The hub of a toy robot's drive wheel, driven through an overload clutch.

- Datum: the tyre hub's middle plane; plus is towards the clutch gear.
- Turns and slides on a 2 mm steel axle.
- Clutch gear at the plus side: a ring 9.4 to 13 mm across, facing the hub at +7.3 mm, with four radial grooves 0.95 mm deep and 30° flanks.
- The case has a wall at +4.8 mm, with a 13.6 mm hole for the clutch.
- Spring: 5.5 mm outside, 4.1 mm inside, 9 mm long when fitted, resting on a washer at -11.5 mm. It pushes with 11 N, and 14 to 15 N as the clutch rides up.
- Tyre: soft, 7 mm wide, 22.8 mm bore, six grooves 2 mm wide and 0.7 mm deep.
- The clutch should slip both ways near 0.07 N m.
- 120,000 a year.

Clutch and wheel in one piece save a joint. Acetal suits both the greased dogs and the steel axle, and the shape draws along the axle in a two-plate injection mould.

Four dogs, 0.95 mm high with 30° ramps on both sides, stand on a ring that passes through the case's hole. At 14 N and 5.45 mm mean radius the ramps alone give 14 × 5.45 × tan 30° = 44 N mm. Friction adds the rest, so the 0.07 N m has to be confirmed by test.

The bore is 2.2 mm wide and 11 mm long, so the hub can't wobble much on its axle. A short 4 mm spigot centres the spring, whose seat lies at −2.5 mm.

The rim is 24 mm across, stretching the tyre by 5%. Six ribs key into its grooves, and a 1 mm flange stops it on the clutch side. A 1.6 mm web joins rim and centre, with rounded corners.

The part in CadQuery (millimetres):

```python
"""Wheel hub."""

import math
import cadquery as cq

COVE = 0.7
SPRING_FITTED = 9
WHEEL_W = 8
HUB_D = 24
SPLINES = 6
DOG_D = (9.4, 13)
DOG_X = (7.3, 8.3)
DOG_RAMP = 30
THRUST_X = -12
THRUST_WASHER = (6, 2.7, 0.5)


def dogs():
    """Four greased ramps; under the spring's 14 N they slip both ways at about 0.07 N m, well before the motor stalls."""
    low, high = DOG_X
    top = 0.3
    foot = top + (high - low + 0.05) / math.tan(math.radians(DOG_RAMP))
    ramp = [(low - 0.1, -foot), (low - 0.1, foot), (high - 0.05, top), (high - 0.05, -top)]
    start, end = DOG_D[0] / 2 + 0.1, DOG_D[1] / 2 - 0.4
    dog = cq.Workplane("XY", origin=(0, 0, start)).polyline(ramp).close().extrude(end - start)
    return [dog.rotate((0, 0, 0), (1, 0, 0), 90 * k) for k in range(4)]


def splines(r, start, end):
    """The ribs that key the tyre to its hub."""
    rib = (
        cq.Workplane("ZY", origin=(end, 0, 0))
        .center(r - 0.15, 0)
        .rect(1.7, 2)
        .extrude(end - start, taper=0.5)
    )
    return [rib.rotate((0, 0, 0), (1, 0, 0), 360 * k / SPLINES) for k in range(SPLINES)]


w, r, seat = WHEEL_W / 2, HUB_D / 2, THRUST_X + THRUST_WASHER[2] + SPRING_FITTED
outline = [
    (seat - 1.5, 1.1), (seat - 1.5, 1.95), (seat, 2), (seat, 3),
    (w - 1.6, 3.1), (w - 1.6, r - 1.7), (-w, r - 1.5), (-w, r - 0.3), (-w + 0.4, r),
    (w - 1, r), (w - 1, r + 1.2), (w, r + 1.2),
    (w, DOG_D[1] / 2), (DOG_X[0], DOG_D[1] / 2), (DOG_X[0], DOG_D[0] / 2), (w, DOG_D[0] / 2),
    (w, 2.4), (DOG_X[0] - 0.3, 2.3), (DOG_X[0] - 0.3, 1.1),
]
web_corners = cq.selectors.BoxSelector((w - 1.7, 0, -1), (w - 1.5, r, 1))
face_corners = cq.selectors.BoxSelector((w - 0.1, 2, -1), (w + 0.1, DOG_D[1] / 2 + 0.1, 1))
section = (
    cq.Sketch()
    .polygon(outline + outline[:1])
    .vertices(web_corners + face_corners)
    .fillet(COVE)
    .reset()
    .vertices(cq.selectors.NearestToPointSelector((w - 1, r, 0)))
    .fillet(0.5)
    .reset()
)

piece = cq.Workplane("XY").placeSketch(section).revolve(360, (0, 0, 0), (1, 0, 0))
for rib in [*dogs(), *splines(r, 0.6 - w, w - 0.5)]:
    piece = piece.union(rib)

result = piece
```
